Please design the floor of a docking bay: a robot climbs it backwards, parks on it and has its mops washed over it. Datum: centre line, front edge, room floor.

- The bay is 394 mm wide to y 36, 362 at y 57 and 357 at its rear wall, y 230.5, with 95 mm rear corners.
- A bottom plate lies under it from y 28, top at z 4. Its screw posts end at z 6.5, at x -70, 0 and 70, y 74.
- The 70 mm wheels run at x ±98 to ±134 and must stop with the axle at y 51, z 41.7. They carry 31 N together; 9 N pushes the robot out.
- The docked robot's underside is at z 17 over the axle and rises 1 in 21 rearward.
- Behind y 92, wash water must collect and drain to a 10 mm pipe ending at x 92.5, y 216, z 4.5. The plate has a 23 mm hole there.

We need 50,000 a year.

The piece must grip wheels, hold the robot and keep water in, so one ABS injection moulding does all three without a joint. Walls are 2.2 mm, but 1.6 mm at the lip, 1.4 mm under the wheels, where the hollows lie on the plate, and 1 mm over the screw holes.

The tracks climb at 7.5° from a 2.4 mm lip. Studs 1.3 mm high give grip. At y 51 each track dips into a hollow of 36.3 mm radius, the wheel's radius plus the studs. Its crest lies 12 mm ahead of the axle at about 19°, so 31 N × tan 19° = 11 N holds against 9 N.

The crown between the tracks rises to z 15.5 at y 58. While the wheels are still on the room floor, the robot's underside is only at z 10, and its back reaches 175 mm behind the axle. So the back strikes the crown first and must slide up it by 5.5 mm. The robot can only drive on if its wheels are sprung and drop by at least 4 mm; check this on the robot before the mould is cut.

The basin floor falls by 0.7° from all sides to an 18 mm sump. The sump's floor is at z 3.2, which leaves 1.3 mm under the pipe for water to enter. The sump's underside drops into the plate's hole.

Ribs 1.5 mm thick stand on the plate and carry the tracks and the basin. Three bosses meet the plate's screw posts.

The part in FreeCAD (millimetres):

```python
"""Ramp."""

import FreeCAD as App
import Part
from FreeCAD import Vector
from math import radians, sqrt, tan, sin

THIN = 2
RIB = 1.5
DRAFT, LOW_DRAFT, SHUT_OFF = 1, 0.5, 4  # the low draft is for deep walls; steel shuts on steel at the last
CORNER_R = 1
PLAY, LEAD_IN = 0.3, 0.4  # between mouldings; chamfer at the mouth of a seat
PILOT_D = 2.4
BOSS_D = 6.5
BASE_X, BASE_BACK, BASE_Z = 205, 268, (0.8, 126)
BAY_BACK = 230.5
BAY = [(197.7, -10), (197, 36, 6), (181, 57, 10), (178.5, BAY_BACK, 95)]  # the bay's right half in plan
PLATE_Z, PLATE_FRONT, CUP_TOP = (2, 4), 28, 6.5
RAMP_T, RAMP_LIP, RAMP_TOP, CROWN_X, CROWN_Y, TRACK_Y = 2.2, 2.4, 15.5, 92, 58, 100
RAMP_SCREWS, RAMP_RIBS = [(-70, 74), (0, 74), (70, 74)], (35, 110, 135, 160)
STUD_D, STUD_H, STUD_PITCH, STUD_FIRST, STUD_GRID = 3.2, 1.3, (6, 7), (101, 4), (16, 11)
HOLLOW_X, HOLLOW_FLOOR = (98, 134), 5.4  # the seats of the robot's wheels
BASIN_FRONT, BASIN_FLOOR = 92, PLATE_Z[1] + RAMP_T
BASIN_FALL, BASIN_FLAT, BASIN_REACH, SUMP_D, SUMP_FLOOR = 0.7, 15, 320, 18, 3.2  # degrees toward the drain; radii from its axis
COLUMN_AT = (92.5, 216)
WHEEL_D = 70
DOCKED_Y = 51
HOLLOW_R = WHEEL_D / 2 + STUD_H
AXLE_Z = HOLLOW_FLOOR + HOLLOW_R
X, Y, Z = Vector(1, 0, 0), Vector(0, 1, 0), Vector(0, 0, 1)


def lean(height, angle=LOW_DRAFT):
    return height * tan(radians(angle))


def outline(points, z=0):
    """A closed wire at height z; a point's third number is the radius of that corner."""
    corners = []
    for i, (x, y, radius) in enumerate(points):
        corner = Vector(x, y, z)
        if not radius:
            corners.append([corner])
            continue
        back = (Vector(*points[i - 1][:2], z) - corner).normalize()
        ahead = (Vector(*points[(i + 1) % len(points)][:2], z) - corner).normalize()
        half = back.getAngle(ahead) / 2
        middle = (back + ahead).normalize() * (radius / sin(half) - radius)
        reach = radius / tan(half)
        corners.append([corner + back * reach, corner + middle, corner + ahead * reach])
    edges = []
    for i, corner in enumerate(corners):
        edges.append(Part.LineSegment(corners[i - 1][-1], corner[0]).toShape())
        if len(corner) > 1:
            edges.append(Part.Arc(*corner).toShape())
    return Part.Wire(edges)


def rect(plan):
    left, right, front, back = plan
    return [(left, front, 0), (right, front, 0), (right, back, 0), (left, back, 0)]


def grown(points, by):
    """Moves the sides of a counterclockwise outline outward; round corners keep their centres."""
    moved = []
    for i, (x, y, radius) in enumerate(points):
        corner = Vector(x, y, 0)
        before = (corner - Vector(*points[i - 1][:2], 0)).normalize()
        after = (Vector(*points[(i + 1) % len(points)][:2], 0) - corner).normalize()
        step = (before + after).cross(Z) * (by / (1 + before.dot(after)))
        if radius:
            radius += by if before.cross(after).z > 0 else -by
        moved.append((x + step.x, y + step.y, radius))
    return moved


def pull(points, start, end, draft=DRAFT):
    """Extrudes an outline from start to end, its sides leaning in by the draft."""
    far = grown(points, -lean(abs(end - start), draft))
    return Part.makeLoft([outline(points, start), outline(far, end)], True, True)


def discs(points, diameter, start, end, draft):
    """Round pegs from start to end, leaning in by the draft."""
    height = abs(end - start)
    radius = diameter / 2
    return [Part.makeCone(radius, radius - lean(height, draft), height, Vector(x, y, start), Vector(0, 0, end - start)) for x, y in points]


def prism(points, way):
    return Part.Face(Part.makePolygon(points + points[:1])).extrude(way)


def spin(points, at, axis, reach):
    """Revolves a section of (radius, place along the axis) about an axis through at; the section is drawn toward reach."""
    section = [at + reach * radius + axis * place for radius, place in points]
    return Part.Face(Part.makePolygon(section + section[:1])).revolve(at, axis, 360)


def pilots(points, mouth, end):
    """Cored holes for the thread-forming screws, with a lead-in."""
    lead_end = mouth + (1.5 if end > mouth else -1.5) * LEAD_IN
    return discs(points, PILOT_D, mouth, end, LOW_DRAFT) + discs(points, PILOT_D + 2 * LEAD_IN, mouth, lead_end, 45)


def bay_plan(by=0, front=BAY[0][1], back=None, radius=0):
    """The bay in plan, cut off straight at front and back; the radius is that of the front corners."""
    def on_side(a, b, y, corner_radius):
        return (a[0] + (b[0] - a[0]) * (y - a[1]) / (b[1] - a[1]), y, corner_radius)

    right = [(*p, 0)[:3] for p in BAY]
    half = grown(right + [(-x, y, r) for x, y, r in right[::-1]], by)[:len(BAY)]
    while half[1][1] < front:
        half = half[1:]
    first = on_side(half[0], half[1], front, radius)
    if back is not None:
        half[-1] = on_side(half[-2], half[-1], back, 0)
    half[0] = first
    return half + [(-x, y, r) for x, y, r in half[::-1]]


def track_height(y):
    return RAMP_LIP + (RAMP_TOP - RAMP_LIP) * y / TRACK_Y


def stud_height(x, y):
    """The studs follow the track, and dip with it into the hollow."""
    if HOLLOW_X[0] < abs(x) < HOLLOW_X[1] and abs(y - DOCKED_Y) < HOLLOW_R:
        return min(track_height(y), AXLE_Z - sqrt(HOLLOW_R**2 - (y - DOCKED_Y)**2))
    return track_height(y)


def ramp_body(plan, drop, inset):
    """Two wheel tracks, each with a hollow, and a steeper crown between them, lowered by drop."""
    def slope(run):
        points = [(-10, -5), (BAY_BACK, -5), (BAY_BACK, RAMP_TOP - drop), (run, RAMP_TOP - drop), (0, RAMP_LIP - drop), (-10, RAMP_LIP - drop)]
        return prism([Vector(-BASE_X, y, z) for y, z in points], X * (2 * BASE_X))

    crown = CROWN_X - inset
    section = [(-crown - 3, -5), (crown + 3, -5), (crown - 1, RAMP_TOP + 1), (1 - crown, RAMP_TOP + 1)]
    body = slope(CROWN_Y).common(prism([Vector(x, -20, z) for x, z in section], Y * (BAY_BACK + 20)))
    body = body.fuse(slope(TRACK_Y)).removeSplitter()
    body = body.common(pull(plan, BASE_Z[0], RAMP_TOP + 1))
    near, far, radius = HOLLOW_X[0] - inset, HOLLOW_X[1] + inset, HOLLOW_R + drop
    for side in (-1, 1):
        wheel = [(radius - 9, side * (near - 1)), (radius, side * near), (radius, side * far), (radius - 9, side * (far + 1))]
        body = body.cut(spin(wheel, Vector(0, DOCKED_Y, AXLE_Z), X, Z))
    return body.removeSplitter()


def basin_plan(by=0):
    return bay_plan(by - PLAY - RAMP_T - 0.3, BASIN_FRONT - by, radius=10 + by)


def plate_rebate():
    """The bottom plate's room under the ramp; the mould's parting climbs its front edge."""
    front = PLATE_FRONT - PLAY - lean(PLATE_Z[1] - BASE_Z[0], SHUT_OFF)
    return pull(rect((-2 * BASE_X, 2 * BASE_X, front, 2 * BASE_BACK)), BASE_Z[0], PLATE_Z[1], SHUT_OFF)


studs = [(side * (STUD_FIRST[0] + i * STUD_PITCH[0]), STUD_FIRST[1] + k * STUD_PITCH[1]) for side in (-1, 1) for i in range(STUD_GRID[0]) for k in range(STUD_GRID[1])]
room = Part.Face(outline(bay_plan(-STUD_D))).extrude(Z)
drain, rise = Vector(*COLUMN_AT, 0), lean(BASIN_REACH - BASIN_FLAT, BASIN_FALL)
ribs = [pull(rect((x - RIB / 2, x + RIB / 2, 0, BAY_BACK)), RAMP_TOP, BASE_Z[0], LOW_DRAFT) for reach in RAMP_RIBS for x in (-reach, reach)]

ramp = ramp_body(bay_plan(-PLAY, 0), 0, 0)
inside = ramp_body(bay_plan(-PLAY - RAMP_T, 0, BASIN_FRONT + 2), RAMP_T, RAMP_T)
inside = inside.cut(pull(basin_plan(RAMP_T), RAMP_TOP, BASE_Z[0])).removeSplitter()
# the top edge along the basin's front wall
inside = inside.makeFillet(CORNER_R, [
    e for e in inside.Edges
    if e.CenterOfMass.z > RAMP_TOP - RAMP_T - 0.01 and e.CenterOfMass.y > BASIN_FRONT - 2 * RAMP_T
])
ramp = ramp.cut(inside.cut(ribs))
ramp = ramp.cut(plate_rebate()).removeSplitter()

# the basin falls from all sides to a sump under the drain pipe; its underside follows, and stands on the ribs
basin = spin([(0, BASIN_FLOOR), (BASIN_FLAT, BASIN_FLOOR), (BASIN_REACH, BASIN_FLOOR + rise), (BASIN_REACH, RAMP_TOP + 1), (0, RAMP_TOP + 1)], drain, Z, Y)
basin = basin.common(pull(basin_plan(), RAMP_TOP, PLATE_Z[1]))
ramp = ramp.cut(basin).removeSplitter()
# all round the basin's floor, but not the rim of its flat
ramp = ramp.makeFillet(CORNER_R, [
    e for e in ramp.Edges
    if all(v.Y > BASIN_FRONT and BASIN_FLOOR - 0.01 < v.Z < BASIN_FLOOR + rise + 0.01 for v in e.Vertexes)
    and not (isinstance(e.Curve, Part.Circle) and abs(e.Curve.Radius - BASIN_FLAT) < 0.01)
])
start = 3 * BASIN_FLAT
under = spin([(start, PLATE_Z[0]), (BASIN_REACH, PLATE_Z[0]), (BASIN_REACH, PLATE_Z[1] + rise), (start + 0.1, PLATE_Z[1] + lean(start - BASIN_FLAT, BASIN_FALL))], drain, Z, Y)
under = under.common(pull(basin_plan(-0.3), PLATE_Z[1], RAMP_TOP))
ramp = ramp.cut(under.cut(ribs))
ramp = ramp.fuse(discs([COLUMN_AT], SUMP_D + 2 * THIN, PLATE_Z[1], SUMP_FLOOR - THIN, 10)).removeSplitter()
ramp = ramp.cut(discs([COLUMN_AT], SUMP_D, BASIN_FLOOR, SUMP_FLOOR, 10))
ramp = ramp.fuse(discs(RAMP_SCREWS, BOSS_D, RAMP_TOP - 1, CUP_TOP, LOW_DRAFT)).removeSplitter()
ramp = ramp.cut(pilots(RAMP_SCREWS, CUP_TOP, CUP_TOP + 8))
ramp = ramp.multiFuse([
    Part.makeCone(STUD_D / 2 + 0.3, STUD_D / 4, STUD_H + 1, Vector(x, y, stud_height(x, y) - 1))
    for x, y in studs if room.isInside(Vector(x, y, 0.5), 0.0001, True)
])

result = ramp.removeSplitter()
Part.show(result)
```
